This gear drives the hollow reducer of a welding robot's first axis from a motor that stands beside it. Heights are from the end face of the reducer's input shaft.

- Input shaft end: 76 mm diameter, six M5 threads on a 63 mm circle. It must centre the gear.
- The reducer's fixed case begins 5 mm below that face. The chamber's roof is 22 mm above it, and the chamber is 180 mm across.
- A 45 mm tube for the robot's leads passes through the middle and must not be touched. Three M4 screws on a 58 mm circle hold it from below, and their heads hang down to 18 mm above the shaft's end face.
- Pinion: 28 teeth, module 1.5, 20°, at 99 mm centre distance. Its teeth reach from −3 to +13 mm.
- Torque up to 53 N m in both directions, at about 760 rpm, in grease.
- Play at the teeth shows at the torch.
- 40 a year.

Centre distance and pinion leave one answer for the teeth: 2 × 99 / 1.5 − 28 = 104, with a pitch diameter of 156 mm. The rest is free.

I turn the blank from 42CrMo4, hob it and harden the teeth, because wear would add to the play. The 76 mm register is ground last, so that hardening distortion does not leave the gear off centre. It drops 3 mm over the shaft's end and stays 2 mm clear of the fixed case.

The teeth are 14 mm wide and lie within the pinion's 16 mm. Each tooth is thinned by only 0.04 mm. The tooth force is 53 / 0.078 = 680 N, which bends a tooth with about 75 MPa.

The 48 mm bore leaves 1.5 mm all round the tube. Six 5.5 mm holes take the screws, whose heads end 16 mm above the shaft's end face: 6 mm below the roof, but only 2 mm below the heads of the tube's screws, which they pass under at every turn.

CAD program (CadQuery, mm):

```python
"""Centre gear."""

import math
import cadquery as cq

CLEAR = {3: 3.4, 4: 4.5, 5: 5.5, 6: 6.6, 8: 9, 10: 11, 12: 13.5, 16: 18}
LEAD_IN = 0.5
RV1 = dict(bore=48, ind=76, ipcd=63, inn=6, im=5)
PILOT = 3
GEAR_MODULE = 1.5
WHEEL_TEETH = 104
BACKLASH = 0.04
WHEEL_W = 14
WHEEL = ([(GEAR_MODULE * (WHEEL_TEETH + 2), -PILOT, WHEEL_W - PILOT)], [(RV1["ind"], -PILOT, 0), (RV1["bore"], 0, WHEEL_W - PILOT)])


def stepped(steps, bore=False):
    """The (radius, z) corners of a row of (diameter, from, to) steps, with a lead-in on each edge that stands out."""
    way, corners = 1 if bore else -1, []
    for k, (d, z0, z1) in enumerate(steps):
        low, high = (not 0 <= n < len(steps) or (steps[n][0] - d) * way > 2 * LEAD_IN for n in (k - 1, k + 1))
        lead = min(LEAD_IN, (z1 - z0) / 3)
        corners += [(d / 2 + way * lead, z0), (d / 2, z0 + lead)] if low else [(d / 2, z0)]
        corners += [(d / 2, z1 - lead), (d / 2 + way * lead, z1)] if high else [(d / 2, z1)]
    return corners


def turned(outside, inside):
    corners = stepped(outside) + stepped(inside, True)[::-1]
    return cq.Workplane("XZ").polyline(corners).close().revolve(360, (0, 0, 0), (0, 1, 0))


def involute_outline(teeth, z=0):
    """Spur teeth of 20 degrees, a tooth on the x axis; the blank gives the tips."""
    pitch = GEAR_MODULE * teeth / 2
    base, tip, root = pitch * math.cos(math.radians(20)), pitch + GEAR_MODULE + 0.2, pitch - 1.25 * GEAR_MODULE
    unroll = lambda r: math.tan(math.acos(min(base / r, 1))) - math.acos(min(base / r, 1))
    half = lambda r: (math.pi * GEAR_MODULE / 2 - BACKLASH) / (2 * pitch) + unroll(pitch) - unroll(r)
    spot = lambda r, a: (r * math.cos(a), r * math.sin(a))
    foot = max(base, root + 0.1)
    outline = cq.Workplane("XY", origin=(0, 0, z)).moveTo(*spot(foot, -half(foot)))
    for k in range(teeth):
        a, b = 2 * math.pi * k / teeth, 2 * math.pi * (k + 1) / teeth
        outline = (
            outline.threePointArc(spot(pitch, a - half(pitch)), spot(tip, a - half(tip)))
            .lineTo(*spot(tip, a + half(tip)))
            .threePointArc(spot(pitch, a + half(pitch)), spot(foot, a + half(foot)))
            .lineTo(*spot(root, a + half(foot)))
            .lineTo(*spot(root, b - half(foot)))
            .lineTo(*spot(foot, b - half(foot)))
        )
    return outline.close()


gear = turned(*WHEEL).intersect(involute_outline(WHEEL_TEETH, -PILOT).extrude(WHEEL_W))
gear = (
    gear.faces(">Z")
    .workplane(origin=(0, 0, WHEEL_W - PILOT))
    .polarArray(RV1["ipcd"] / 2, 0, 360, RV1["inn"])
    .hole(CLEAR[RV1["im"]])
)

result = gear
```
